- Keeps hands and stones out of the mesh where a pinion under a carriage deck runs along a rack.
- Datum: the pinion's axis, which is vertical, and the deck's underside.
- Pinion: 78 mm across its tips; its lower face lies 114 mm below the deck.
- Rack: its tooth tips pass 33 mm to one side of the axis, over the whole travel. Its upper face lies 83 mm below the deck. From there down, that side must stay open.
- Track rungs pass 119 mm below the deck.
- The part hangs from the deck and travels with it at 75 mm/s.
- Loads: knocks from stones, no drive forces.
- Rain and granite dust must fall out.
- One for each rig, 60 rigs a year.

Three sides need closing all the way down and the fourth faces the rack, so the shape is a U. I cut it from 3 mm sheet and fold it twice with a 4 mm inside radius. Its upper edge is welded to the deck. It has no floor, so dust and water drop straight through.

The U is 100 mm wide outside, which leaves 8 mm beside the pinion's tips, and its back stands 8 mm behind them. That is enough for weld distortion and small chips. The sides are 79 mm deep and end 4 mm short of the rack's tooth tips. The length down is the tight one: 115 mm covers the pinion's lower face by 1 mm and passes 4 mm over the rungs. Three millimetres of steel takes a thrown stone without being pushed into the teeth.

One U alone would not keep hands and stones out. Between the rack and the deck, it would leave a gap 83 mm high and 94 mm wide open to the mesh. A second U of the same sheet closes that gap. It is 100 mm wide, 21 mm deep and 79 mm long, and is welded to the deck and to the ends of the sides. It ends 4 mm above the rack and stands 8 mm clear of the pinion's tips.

From below, fingers can still reach the mesh, so there the guard misses the brief. The rungs pass 5 mm under the pinion, which leaves no room for a floor: 3 mm of sheet, with 3 mm of air above it and 4 mm below, needs 10 mm. I ask the deck's designer for a sign on the deck, 100 x 50 mm, which says that the rig's main air valve must be locked shut before anyone reaches under it. A sign only warns. The lead engineer must choose whether it is enough, or whether the rungs go 5 mm lower to make room for a floor with holes for the dust.

CAD program (FreeCAD, mm):

```python
"""Pinion guard, drawn upside down: z = 0 is the deck's underside and z runs down from it.

The pinion's axis stands at x = 0, y = 50, and the rack lies toward +y.
"""

import FreeCAD as App
import Part
from FreeCAD import Vector

DECK_TOP = 395
DECK_T = 16
DECK_BOTTOM = DECK_TOP - DECK_T
PINION_Z = 265
PINION_GUARD = (100, 79, DECK_BOTTOM - PINION_Z + 1)
GUARD_FRONT = (PINION_GUARD[0], 21, 79)  # the second U, which ends 4 above the rack
CHANNEL_T = 3
CHANNEL_BEND = 4


def rounded_block(width, y, depth, length, radius):
    """A block from y to depth, its two upright edges at y rounded."""
    block = Part.makeBox(width, depth - y, length, Vector(-width / 2, y, 0))
    edges = [
        e for e in block.Edges
        if abs(e.CenterOfMass.y - y) < 1e-6 and abs(e.CenterOfMass.z - length / 2) < 1e-6
    ]
    return block.makeFillet(radius, edges)


def folded_channel(width, depth, length):
    """A sheet U along z whose back lies on y = 0."""
    outside = rounded_block(width, 0, depth, length, CHANNEL_BEND + CHANNEL_T)
    inside = rounded_block(width - 2 * CHANNEL_T, CHANNEL_T, depth, length, CHANNEL_BEND)
    return outside.cut(inside)


back, front = folded_channel(*PINION_GUARD), folded_channel(*GUARD_FRONT)
front.Placement = App.Placement(
    Vector(0, PINION_GUARD[1] + GUARD_FRONT[1], 0), App.Rotation(Vector(0, 0, 1), 180)
)  # the two meet end to end

result = back.fuse(front).removeSplitter()
Part.show(result)
```
